This piece joins a small vacuum chamber to its pump line, its gauge and a vacuum switch, down to 0.02 mbar with the atmosphere outside. It hangs under the chamber's baseplate, whose flat underside is the datum. The baseplate has a port of 16 mm bore and, on a 36 mm circle, three M4 threads at 60, 180 and 300 degrees from the pump's direction. Pump line and gauge meet it on opposite sides, on one axis 57.6 mm below the datum, with KF16 flange faces 40 mm from the port's axis. Bought stainless KF16 weld stubs, 30 mm long with 20 mm tube, are available. The switch points straight down; it has an M10 x 1 thread 8 mm long and its own face seal, which needs a flat 22 mm across. Leak-tightness matters more than weight. Build 200 a year.

The stubs are stainless and have to be welded on, so the body is 304 too, turned from bar: 28 mm across, with a 46 x 5 mm flange. The flange has a groove for an O-ring of 20 x 2 mm, inside the three screw holes.

A 16 mm bore runs 68 mm down, past the cross axis. Two cross holes of 15.5 mm open into it. Each starts as a flat-bottomed socket 20 mm wide and up to 4 mm deep, which puts a 30 mm stub's face exactly 40 mm from the axis and holds it square for welding. The wall is 6 mm, ample for one bar and solid enough for the sockets.

The body ends 78 mm down. That leaves about 9 mm of floor round the switch's thread, more than its 8 mm, and a flat end face 27 mm across for its seal. The cross holes and sockets are milled after turning. The piece is passivated once it is welded.

The model, in OpenSCAD:

```openscad
// Manifold. Hangs from the baseplate, z = 0. Two KF16 stubs are welded into its sides; the vacuum switch screws into its floor.

$fn = 96;

BODY_H = 308;
FOOT_H = 20;
SHEET = 1.5;
DECK_Z = FOOT_H + BODY_H;
FLOOR_Z = FOOT_H + SHEET;
PORT_BORE = 16;
PORT_PCD = 36;
PORT_RING = [20, 2];
GROOVE = [1.5, 2.7];  // depth and width for the port's 2 mm cord
KF_TUBE = 20;
KF_WEB = 3.9;
KF_ARM = 40;
KF_STUB = 30;
PUMP_H = 185;
MOUNT_H = 20;
PUMP_Z = FLOOR_Z + MOUNT_H;
PUMP_TOP = PUMP_Z + PUMP_H;
LINE_Z = PUMP_TOP + KF_WEB + KF_ARM;
MANIFOLD_D = 28;
MANIFOLD_L = 78;
MANIFOLD_FLANGE = [46, 5];
MANIFOLD_WAY = 15.5;
MANIFOLD_BORE_L = 68;
DRILL_CONE = tan(20);
VACUUM_SWITCH_THREAD = 10;
CLEAR = 4.5;  // M4
STUB_SOCKET = MANIFOLD_D / 2 + KF_STUB - KF_ARM;
eps = 0.01;

flange = MANIFOLD_FLANGE[0] / 2;
thick = MANIFOLD_FLANGE[1];
body = MANIFOLD_D / 2;
bore = PORT_BORE / 2;

// A hole from z = 0 down.
module hole(diameter, depth) {
    translate([0, 0, -depth])
        cylinder(d = diameter, h = depth + eps);
}

// Places a piece on the plane that touches a cylinder about z, looking outward.
module radial(angle, radius, z) {
    rotate([0, 0, angle])
        translate([radius, 0, z])
            rotate([0, 90, 0])
                children();
}

// An O-ring's groove in the face at z = 0, sunk downward. The ring hugs its inner wall.
module face_groove(ring, groove) {
    translate([0, 0, -groove[0]])
        linear_extrude(groove[0] + eps)
            difference() {
                circle(d = ring[0] + 2 * groove[1]);
                circle(d = ring[0]);
            }
}

difference() {
    rotate_extrude()
        polygon([
            [0, -MANIFOLD_L],
            [body - 0.5, -MANIFOLD_L],
            [body, 0.5 - MANIFOLD_L],
            [body, -thick],
            [flange - 0.5, -thick],
            [flange, 0.5 - thick],
            [flange, 0],
            [bore, 0],
            [bore, -MANIFOLD_BORE_L],
            [0, -MANIFOLD_BORE_L - bore * DRILL_CONE]
        ]);

    hole(VACUUM_SWITCH_THREAD, MANIFOLD_L + eps);
    face_groove(PORT_RING, GROOVE);

    for (angle = [60, 180, 300])
        rotate([0, 0, angle])
            translate([PORT_PCD / 2, 0, 0])
                hole(CLEAR, thick + eps);

    for (angle = [0, 180])
        radial(angle, body, LINE_Z - DECK_Z) {
            hole(MANIFOLD_WAY, body);
            hole(KF_TUBE, STUB_SOCKET);
        }
}
```
